- Links a pool cleaner's body to its hose swivel and houses the pulsing valve. The owner removes it by hand.
- Datum: the mouth of the body's 50.4 mm socket; "in" is toward the body.
- Two opposite tracks, 27.1 mm in radius, lock it by a 58° twist under a roof 4.4 mm in, behind a 0.8 mm hump.
- The valve's collar plugs a 45.7 mm bore that ends 116.4 mm in, and pushes the tube out with about 20 N. The valve needs 43 mm of bore to 5 mm in.
- A 25 mm pipe runs on the axis to 175 mm out. Centre and stop it, with suction free to pass round it.
- A swivel collar, bore about 45 mm, slides on from 179 mm out. Two 2.9 × 13 mm screws enter at 186 mm, heads seated at radius 25.4. A thrust washer, 44 × 34.6 mm, lies at 195 mm.
- Hose pull: 100 N. Chlorine, sun.
- 50,000 a year.

One PP moulding, 311.5 mm long, carries everything from valve to swivel, so no seam crosses the valve's room. The PP must be a UV-stabilised grade, for plain PP turns brittle in the sun. The bore tapers by about half a degree a side, from 45.7 to 40.1 mm, where a short core from the other end meets the long one at the screw bosses.

Outside, only two places fit the socket closely, about 100 mm apart. They keep the tube straight; the barrel between them is slimmer.

Each lug stands 1.7 mm beyond the socket's bore and bears over about 11 mm: (100 + 20) N / 37 mm² ≈ 3 MPa. A ramp at the lug's nose draws the tube in, and a bevel at its heel lets it turn out over the hump. Two small wings give the fingers a hold, and a bead covers the socket's mouth.

Four ribs centre the pipe and stop its end, leaving the space between them open to suction. The screws bite in blind holes, so they make no leak.

CAD program (build123d, mm):

```python
"""Upper tube. z runs outward from the barrel's end, which lies 116.4 mm in from the socket's mouth.
Stations (_S) are measured along the same axis from a point in the body; the mouth is at 224.9."""

import math
from build123d import *

LOW_DRAFT = math.tan(math.radians(0.6))
PLAY = 0.2
SOCKET_S = 204
MOUTH_S = 224.9
TUBE_BORE = 25.2
LOCK_S = 220.5
LOCK_L = 5
LOCK_R = 26.9
LOCK_HUMP = 0.8
LOCK_HEEL = -3
LOCK_NOSE = -20
LOCK_RAMP = (6, 2.2)
BEAD_S, BEAD_T, BEAD_R, UPPER_R, TOP_R, RIM_S, RIM_T, RIM_R, STUB_S = 226, 3, 29.3, 25, 22, 401, 3, 28, 420
UPPER_BORE, TOP_BORE, STUB_R, PAD_R = 22.85, 20.2, 22.2, 22.45
BARREL_S, BARREL_WALL, BARREL_LAND = 108.5, 1.9, 10  # it runs on down the body's socket as the valve's seamless barrel
WING_S, WING_U, WING_L, WING_H, WING_T, WING_ANGLE = 320, -1, 38, 6, 2.4, 13
GUIDE_S, GUIDE_T = 378, 1.4  # ribs that centre and stop the inner pipe
COLLAR_R = 25
SCREW_S, SCREW_X, SCREW_D, SCREW_L, PILOT_D = 411, 25.4, 2.9, 13, 2.3
COLLAR_S = RIM_S + RIM_T
PILOT_X = SCREW_X - SCREW_L - 0.8
PIPE_END = 400
PIPE_D = 25


def turned(profile, zero=0, rounds=()):
    """A solid of revolution about z from its corners (r, z + zero); rounds: (corner, radius)."""
    corners = [(r, z - zero) for r, z in profile]
    with BuildPart() as solid:
        with BuildSketch(Plane.XZ) as section:
            Polygon(*corners, align=None)
            for corner, radius in rounds:
                fillet(section.vertices().sort_by_distance(corners[corner])[0], radius)
        revolve(axis=Axis.Z)
    return solid.part


def prism(plane, corners, amount, both=False):
    """A polygon on a plane, extruded along the plane's normal."""
    with BuildPart() as solid:
        with BuildSketch(plane):
            Polygon(*corners, align=None)
        extrude(amount=amount, dir=plane.z_dir, both=both)
    return solid.part


def blade(plane, corners, root):
    """A plate with that outline, which thins from its root along the plane's x for draft."""
    reach = max(x for x, _ in corners) + 1
    tip = root / 2 - reach * LOW_DRAFT
    across = Plane(origin=plane.origin, x_dir=plane.x_dir, z_dir=-plane.y_dir)
    return prism(plane, corners, root, True) & prism(across, [(0, -root / 2), (reach, -tip), (reach, tip), (0, root / 2)], 200, True)


def bayonet(outline, r):
    """An outline (y, s) standing out to r on both sides of the tube; z is the station."""
    with BuildPart() as pair:
        with PolarLocations(0, 2):
            add(prism(Plane.YZ.offset(10), outline, r))
        add(turned([(UPPER_BORE + 1, SOCKET_S), (r, SOCKET_S), (r, MOUTH_S + 2), (UPPER_BORE + 1, MOUTH_S + 2)]), mode=Mode.INTERSECT)
    return pair.solids()


def lock_lugs():
    """The upper tube's lugs: a ramp at the nose draws the tube in, and a bevel at the heel lets it turn out over the hump."""
    low, (ramp, rise) = LOCK_S - LOCK_L, LOCK_RAMP
    return bayonet([(LOCK_NOSE, low), (LOCK_HEEL, low), (LOCK_HEEL, LOCK_S - LOCK_HUMP), (LOCK_HEEL - LOCK_HUMP, LOCK_S), (LOCK_NOSE + ramp, LOCK_S), (LOCK_NOSE, LOCK_S - rise)], LOCK_R)


def upper_tube_skin():
    """The upper tube's outside, with its origin at the barrel's end. The body's bore guides it there and near the socket's mouth, 100 apart."""
    land, plug = TUBE_BORE - 0.3, TUBE_BORE - PLAY
    slim = UPPER_BORE + (TOP_BORE - UPPER_BORE) * (SOCKET_S - BARREL_S) / (RIM_S - BARREL_S) + BARREL_WALL
    with BuildPart() as skin:
        add(turned([(0, BARREL_S), (land - 0.4, BARREL_S), (land, BARREL_S + 1), (land, BARREL_S + BARREL_LAND), (slim, SOCKET_S), (plug, SOCKET_S + 5),
                    (plug, BEAD_S - 0.05), (BEAD_R, BEAD_S + 0.2), (BEAD_R, BEAD_S + BEAD_T), (UPPER_R, BEAD_S + BEAD_T + 0.3),
                    (TOP_R, RIM_S - 0.3), (RIM_R, RIM_S), (RIM_R, COLLAR_S - 0.3), (STUB_R, COLLAR_S + 0.05), (STUB_R, STUB_S - 0.6), (STUB_R - 0.5, STUB_S), (0, STUB_S)],
                   BARREL_S, [(7, 0.6), (8, 1.2), (9, 1), (10, 1), (11, 0.8), (12, 0.8)]))
        with Locations((0, 0, -BARREL_S)):
            add(lock_lugs())
        with Locations((0, 0, SCREW_S - BARREL_S)):  # pads fill the collar's play under the screws
            add(Solid.make_cylinder(SCREW_D + 0.3, 2 * COLLAR_R, Plane.YZ.offset(-COLLAR_R)) & Solid.make_cylinder(PAD_R, 10, Plane.XY.offset(-5)))
        with PolarLocations(0, 2):
            add(wing())
    return skin.part


def wing():
    """One of the two small slanted wings by which the upper tube is turned."""
    root = (UPPER_R + TOP_R) / 2 - 0.3
    slant = Plane(origin=(0, -WING_U, WING_S - BARREL_S), x_dir=(1, 0, 0), z_dir=(0, -math.cos(math.radians(WING_ANGLE)), -math.sin(math.radians(WING_ANGLE))))
    with BuildPart() as tab_:
        with BuildSketch(slant):
            with BuildLine():
                edge = Spline((root - 1.2, -WING_L / 2), (root + WING_H, -3), (root - 1.2, WING_L / 2))
                Line(edge @ 1, edge @ 0)
            make_face()
        extrude(amount=WING_T, both=True)
        add(blade(slant, [(0, -WING_L), (40, -WING_L), (40, WING_L), (0, WING_L)], WING_T + 0.4), mode=Mode.INTERSECT)
    return tab_.part


def upper_tube_room(past=1):
    """Its bore, with four ribs that centre and stop the inner pipe and two bosses for the screws"""
    pipe, stop = PIPE_D / 2 + 0.3, SCREW_S - PIPE_END
    down = Plane(origin=(0, 0, SCREW_S - BARREL_S), x_dir=(0, 0, -1), z_dir=(0, -1, 0))
    rib = [(0, pipe - 2.3), (stop, pipe - 2), (stop, pipe), (stop + 8, pipe + 0.2), (SCREW_S - GUIDE_S, TOP_R - 0.5), (0, TOP_R - 0.5)]
    with BuildPart() as bore:
        add(turned([(0, BARREL_S - past), (UPPER_BORE + 0.3, BARREL_S - past), (UPPER_BORE + 0.3, BARREL_S), (UPPER_BORE, BARREL_S + 0.6), (TOP_BORE, RIM_S), (TOP_BORE - 0.15, SCREW_S), (TOP_BORE, STUB_S), (TOP_BORE, STUB_S + past), (0, STUB_S + past)], BARREL_S))
        with PolarLocations(0, 4, 45):
            add(blade(down, rib, GUIDE_T + 0.5), mode=Mode.SUBTRACT)
        with Locations(*[Location((side * (PILOT_X - 1.2), 0, SCREW_S - BARREL_S), (0, side * 90, 0)) for side in (1, -1)]):
            Cone(SCREW_D, SCREW_D + 0.3, TOP_R - PILOT_X + 1, align=(Align.CENTER, Align.CENTER, Align.MIN), mode=Mode.SUBTRACT)
    return bore.part


def pilot(side):
    """The blind pilot hole of a swivel screw."""
    return Location((side * PILOT_X, 0, SCREW_S - BARREL_S), (0, side * 90, 0)) * Solid.make_cone(PILOT_D / 2 - 0.11, PILOT_D / 2 + 0.03, SCREW_L)


with BuildPart() as tube:
    add(upper_tube_skin())
    add(upper_tube_room(), mode=Mode.SUBTRACT)
    add([pilot(1), pilot(-1)], mode=Mode.SUBTRACT)

result = tube.part
```
